Between the piston and the two jaws of a small air gripper, 500 a year, this rod slides 2.82 mm through a bush with a 4 mm bore and a 3.8 × 1 O-ring. Its lower end, the datum, stands 1.1 mm deep in a 4 mm piston socket and takes 3.5 mm of an M2 screw; 12.58 mm above it the rod carries a 2 mm needle roller crosswise, which drives the jaws' arms on either side, 3.1 mm apart. The load is 79 N, and when one jaw works alone it acts 2.6 mm off the axis and adds up to 24 N sideways. The rod goes in from above, and for seal changes it must lift out again between wide-open jaws.

An off-centre load of 79 N × 2.62 mm = 207 N·mm bends this rod, and a seal rubs on it, so it is turned from 420 stainless bar bought tempered to 600 MPa yield. The shank is 3.97 mm across, 0.03 mm under the bush bore. A short cone at the lower end, down to 3.5 mm, opens the O-ring as the rod is pushed in.

The top is an eye 5 mm across and 4 mm high, which leaves 1 mm of metal over the roller. It is milled to a tongue 2.8 mm thick, 0.15 mm clear of the arm on each side. The flats run on to 3.6 mm below the roller, so the rod can rise between the open jaws. Bending there is about 45 MPa (207 over 3.5 × 2.8² / 6), and the side load adds about 11 MPa.

The roller slides in a reamed 2.01 mm hole, countersunk on the side it enters.

The model, in build123d:

```python
"""Rod. z = 0 is the end that stands in the piston."""

import math
from build123d import *

BODY_H = 20.5
LEAD = 0.3  # lead-in of bores and shaft ends
PIVOT_DROP = 3
PIVOT_Z = BODY_H - PIVOT_DROP
DRILL_ANGLE = 140
ROD_D = 4
STROKE_IN = 0.62
CLIP_Z = 0.9
CLIP_T = 1
PLUG_T = 2.3
DISH_DEPTH = 1.5
PLUG_Z = CLIP_Z + CLIP_T
PISTON_GROOVE_W = 1.8
NOSE_H = 1.9
FLANGE_T = 0.5
LAND_T = 1.4
CUP_DEPTH = 2.9
SOCKET_DEPTH = 1.1  # centres the rod
PISTON_H = NOSE_H + FLANGE_T + PISTON_GROOVE_W + LAND_T
PISTON_Z = PLUG_Z + PLUG_T - DISH_DEPTH + STROKE_IN
SCREW_D = 2
SCREW_PITCH = 0.4
SCREW_TAP_DRILL = SCREW_D - SCREW_PITCH
ROD_PLAY = 0.03
ROD_TIP_D, ROD_TIP_H = 3.5, 0.4  # cone that opens the rod seal
ROD_THREAD, ROD_DRILLED, ROD_SINK = 4.5, 6, 2.3  # for the piston screw
EYE_D, EYE_H = 5, 4
TONGUE_T, TONGUE_UNDER = 2.8, 3.6  # the flats reach so far below the pin that the rod lifts out between wide-open jaws
DRIVE_HOLE, DRIVE_SINK = 2.01, 2.4  # it slides into the eye
ROD_Z = PISTON_Z + PISTON_H - CUP_DEPTH - SOCKET_DEPTH
DRIVE_Z = PIVOT_Z - ROD_Z  # above the rod's lower end
ROD_L = DRIVE_Z + EYE_H / 2
UP = (Align.CENTER, Align.CENTER, Align.MIN)


def point_length(d):
    """The height of a drill's point."""
    return d / 2 / math.tan(math.radians(DRILL_ANGLE / 2))


def stepped_hole(sink, *steps):
    """The room of a hole that runs from z = 0 down: a 90 degree countersink, steps of (diameter, depth), and the drill's point."""
    points, top = [(0, 0), (sink / 2, 0)], (sink - steps[0][0]) / 2
    for d, depth in steps:
        points += [(d / 2, -top), (d / 2, -depth)]
        top = depth
    with BuildPart(mode=Mode.PRIVATE) as room:
        with BuildSketch(Plane.XZ):
            Polygon(*points, (0, -top - point_length(steps[-1][0])), align=None)
        revolve(axis=Axis.Z)
    return room.part


thread = stepped_hole(ROD_SINK, (SCREW_D, ROD_THREAD), (SCREW_TAP_DRILL, ROD_DRILLED))
shank = (ROD_D - ROD_PLAY) / 2
with BuildPart() as rod:
    with Locations((0, 0, ROD_L - EYE_H)):
        Cylinder(EYE_D / 2, EYE_H, align=UP)
    chamfer(rod.edges().filter_by(GeomType.CIRCLE), LEAD)
    with Locations((0, 0, ROD_TIP_H)):
        Cylinder(shank, DRIVE_Z - ROD_TIP_H, align=UP)
    Cone(ROD_TIP_D / 2, shank, ROD_TIP_H, align=UP)
    # Flats of the tongue, which lies between the arms of the jaws
    with BuildSketch(Plane.XY.offset(DRIVE_Z - TONGUE_UNDER)):
        Circle(EYE_D)
        Rectangle(2 * EYE_D, TONGUE_T, mode=Mode.SUBTRACT)
    extrude(amount=TONGUE_UNDER + EYE_H / 2, mode=Mode.SUBTRACT)
    # Hole for the drive pin
    with Locations(Location((0, TONGUE_T / 2, DRIVE_Z), (-90, 0, 0))):
        CounterSinkHole(DRIVE_HOLE / 2, DRIVE_SINK / 2, TONGUE_T, 90)
    # Thread for the piston screw, M2
    with Locations(Location((0, 0, 0), (180, 0, 0))):
        add(thread, mode=Mode.SUBTRACT)

result = rod.part
```
